Requirements for the removable side guide of a toothed-belt pulley in a robot arm. It keeps the belt from running off one end.
- Pulley: tooth tips 110.7 mm across, tooth gaps 3.6 mm deep. Its end face has an open pocket 84 mm across, which must stay open for a screwdriver.
- Four M3 tapped holes on a 94 mm circle in that face.
- Belt: its back runs 2.4 mm above the tooth tips. It only brushes the guide.
- The endless belt, 1072 mm at its pitch line, must slip over the guide by hand. The motor pulley, of 28 mm pitch radius, then stands 388 mm away, and the pitch line rides 4.1 mm above the guide's edge.
- Up to 2100 rpm, dry.
- Two in each robot, 800 a year.

A flat ring is enough, since the belt only brushes it. It is laser-cut from 1.5 mm steel sheet and zinc plated; no die is needed. The laser leaves sharp edges, and both the belt and the fitter's fingers pass over the rim, so the edges of rim and bore are broken by 0.4 mm on both faces before plating. The flat face then still reaches 117.2 mm, beyond the belt's back.

The outside diameter is caught between two demands. The belt's back runs at 115.5 mm, so the ring must be larger than that to guide the full thickness. But the belt must also go over it by hand. At 118 mm the path over the ring's edge is 1065 mm, against 1072 mm of belt; at about 122 mm the slack would be gone. So it is 118 mm, which stands 1.3 mm above the belt's back.

The bore is 84 mm, flush with the pocket. The four 3.4 mm holes then have 3.3 mm of metal inside them.

The model, in CadQuery:

```python
"""Pulley flange."""

import cadquery as cq

CLEAR = {3: 3.4, 4: 4.5, 5: 5.5, 6: 6.6, 8: 9, 10: 11}
PULLEY_POCKET = (84, 14)
PULLEY_FLANGE_D = 118
FLANGE_RING_T = 1.5
FLANGE_RING_PCD = 94
EDGE_BREAK = 0.4  # on the cut edges that the belt and a hand meet


flange = (
    cq.Workplane("XY")
    .circle(PULLEY_FLANGE_D / 2)
    .circle(PULLEY_POCKET[0] / 2)
    .extrude(FLANGE_RING_T)
    .edges("%CIRCLE")
    .chamfer(EDGE_BREAK)  # rim and bore, not the screw holes
    .faces(">Z")
    .workplane(origin=(0, 0, 0))
    .polarArray(FLANGE_RING_PCD / 2, 0, 360, 4)
    .hole(CLEAR[3])
)

result = flange
```
